A six-axis robot arm stands on this foot, which joins its first joint to a steel plate. Heights count from the plate's top, in mm.

- Plate: flat over 160 diameter, with a 40 mm hole at its centre for the socket. Four M6 screws rise 9 out of it on a 100 circle, at 45° to two 6 mm dowels on the same circle, which rise 7.
- Joint: 100 across, its bearing face at height 59. Below that hangs a spigot of 83.92 diameter, 12 long, with four radial M4 threads 6 below the face and two opposite 3 mm dowels at radius 39.5, standing 5.5 out of its end. These dowels lie at 45° to the threads and at 90° to the plate's dowels.
- The M4 x 10 countersunk screws must not have long free shanks.
- An M16 socket sits at the centre underneath, with a spare turn of wires 62 across above it.
- The joint turns and tilts with up to 97 N m. Splashes occur.
- 240 a year.

Every interface is round about one axis, so I turn the foot from 6061-T6 and drill the rest. It is painted against splashes, on its outer wall only, since paint in the socket would use up the spigot's 0.08 mm of play. Paint closes neither the seam round the spigot nor the four screw holes, so the spigot goes in with sealant and its screws with thread locker, which fills their threads. Once the foot is screwed down, it needs a bead of silicone round its bottom edge, or water creeps along the plate to the socket.

The body is 100 mm across, like the joint, and flares to 124 mm at the bottom. The flare puts metal round the M6 threads on the 100 mm circle; they are 11 mm deep for 9 mm of screw.

The top socket is 84 mm across and 12.5 mm deep. Below it the bore narrows to 72 mm, which leaves a 6 mm ledge for the two dowel holes and room for the wires. An 8 mm floor holds the socket.

The wall round the spigot is 8 mm. Countersinking from its outside would leave the M4 shanks long, so 9.5 mm counterbores, 4 mm deep, bring the heads inward. A tilt of 97 N m along one pair of screws loads each with 97 / 0.084 = 1155 N in shear, about 130 MPa.

CAD program (FreeCAD, mm):

```python
"""Arm base."""

import math

import FreeCAD as App
import Part
from FreeCAD import Vector

CLEAR = {3: 3.4, 4: 4.5, 5: 5.5, 6: 6.6, 8: 9}
SHOULDER_H = 132
FOOT_T = 6
BASE_D = 124
BASE_PCD = 100
DOWEL_D = 6
BASE_BORE = 72
BASE_FLOOR = 8
CONNECTOR_D = 16
COLLAR = 7
OUTPUT_PILOT = 3
SPIGOT = 12
NECK_WALL = 4
LEAD = 0.5
NECK_ANGLES, SUNK, SUNK_HEAD_D = (45, 135, 225, 315), 0.4, 9
BASE_SINK_D = 9.5  # counterbores in the base's thick wall seat its screws as near the spigot as a wall of NECK_WALL would
PIN_SLIP = 3.02
PIN_DEPTH = 7
PIN_INSET = 2.5

GEAR_OUT_Z = 19  # height of the reducer's output
SHOULDER_R = 100 / 2  # barrel
SHOULDER_SOCKET = 84  # the neck's bore and the output's spigot
SHOULDER_NECK_R = SHOULDER_SOCKET / 2 + NECK_WALL
SHOULDER_SEAT = SHOULDER_SOCKET / 2 + 2  # the reducer's flange lies here
SHOULDER_FACE = SHOULDER_SEAT + GEAR_OUT_Z + COLLAR - OUTPUT_PILOT  # the next link's neck lies here
BASE_H = SHOULDER_H - SHOULDER_FACE - FOOT_T
Z = Vector(0, 0, 1)


def outline(points):
    """Straight edges through points in the XZ plane."""
    return Part.makePolygon([Vector(x, 0, z) for x, z in points]).Edges


def turned(edges):
    return Part.Face(Part.Wire(edges)).revolve(Vector(0, 0, 0), Z, 360)


def bore(part, d, z0, z1, at=((0, 0),)):
    for x, y in at:
        part = part.cut(Part.makeCylinder(d / 2, z1 - z0, Vector(x, y, z0)))
    return part


def polar(r, angles):
    return [(r * math.cos(math.radians(a)), r * math.sin(math.radians(a))) for a in angles]


def circle(pcd, count):
    """A bolt circle that straddles the x axis."""
    return polar(pcd / 2, [(k + 0.5) * 360 / count for k in range(count)])


def socket(part, mouth, d, r, depth=SPIGOT + 0.5, sink_d=11):
    """A bore for a spigot, with its lead-in and four holes countersunk at radius r; farther out they are sink_d wide."""
    rise = (sink_d - SUNK_HEAD_D) / 2
    part = bore(part, d, mouth - depth, mouth + depth)
    part = part.cut(Part.makeCone(d / 2, d / 2 + LEAD, LEAD, Vector(0, 0, mouth - LEAD)))
    hole_r, sink_r = CLEAR[4] / 2, sink_d / 2
    length = r - d / 2 + rise + 0.1
    screw = turned(outline([
        (0, -length),
        (hole_r, -length),
        (hole_r, hole_r - sink_r),
        (sink_r, 0),
        (sink_r, length),
        (0, length),
        (0, -length),
    ]))
    for x, y in polar(r - SUNK + rise, NECK_ANGLES):
        place = App.Placement(Vector(x, y, mouth - SPIGOT / 2), App.Rotation(Z, Vector(x, y, 0)))
        part = part.cut(screw.transformed(place.toMatrix()))
    return part


def link_pins(d):
    return polar(d / 2 - PIN_INSET, (90, 270))


def pin_holes(part, face, d, size):
    """For the dowels of a spigot of diameter d, in the floor of its socket at height face."""
    pin = turned(outline([(0, -0.3 * size), (size / 2, 0), (size / 2, PIN_DEPTH), (0, PIN_DEPTH), (0, -0.3 * size)]))
    for x, y in link_pins(d):
        part = part.cut(pin.translated(Vector(x, y, face - PIN_DEPTH)))
    return part


def base_profile():
    """Half of the base's section, with the flare rounded into the barrel."""
    foot_z, corner_z, round_r = 4, 28, 50
    bend = math.atan2(BASE_D / 2 - SHOULDER_R, corner_z - foot_z)
    tangent = round_r * math.tan(bend / 2)
    cx, cz = SHOULDER_R + round_r, corner_z + tangent
    start, middle, end = [
        (cx - round_r * math.cos(a), cz - round_r * math.sin(a)) for a in (bend, bend / 2, 0)
    ]
    arc = Part.Arc(*[Vector(x, 0, z) for x, z in (start, middle, end)]).toShape()
    lower = outline([(0, 0), (BASE_D / 2, 0), (BASE_D / 2, foot_z), start])
    upper = outline([end, (SHOULDER_R, BASE_H - LEAD), (SHOULDER_R - LEAD, BASE_H), (0, BASE_H), (0, 0)])
    return lower + [arc] + upper


BASE_SCREWS = circle(BASE_PCD, 4)
BASE_DOWELS = polar(BASE_PCD / 2, (0, 180))

base = turned(base_profile())
base = bore(base, BASE_BORE, BASE_FLOOR, BASE_H)
base = bore(base, CONNECTOR_D, 0, BASE_FLOOR)
base = socket(base, BASE_H, SHOULDER_SOCKET, SHOULDER_NECK_R, sink_d=BASE_SINK_D)
base = pin_holes(base, BASE_H - SPIGOT - 0.5, SHOULDER_SOCKET, PIN_SLIP)
base = bore(base, 6, 0, 11, BASE_SCREWS)  # screwed from below
base = bore(base, DOWEL_D + 0.05, 0, 10, BASE_DOWELS)

result = base.removeSplitter()
Part.show(result)
```
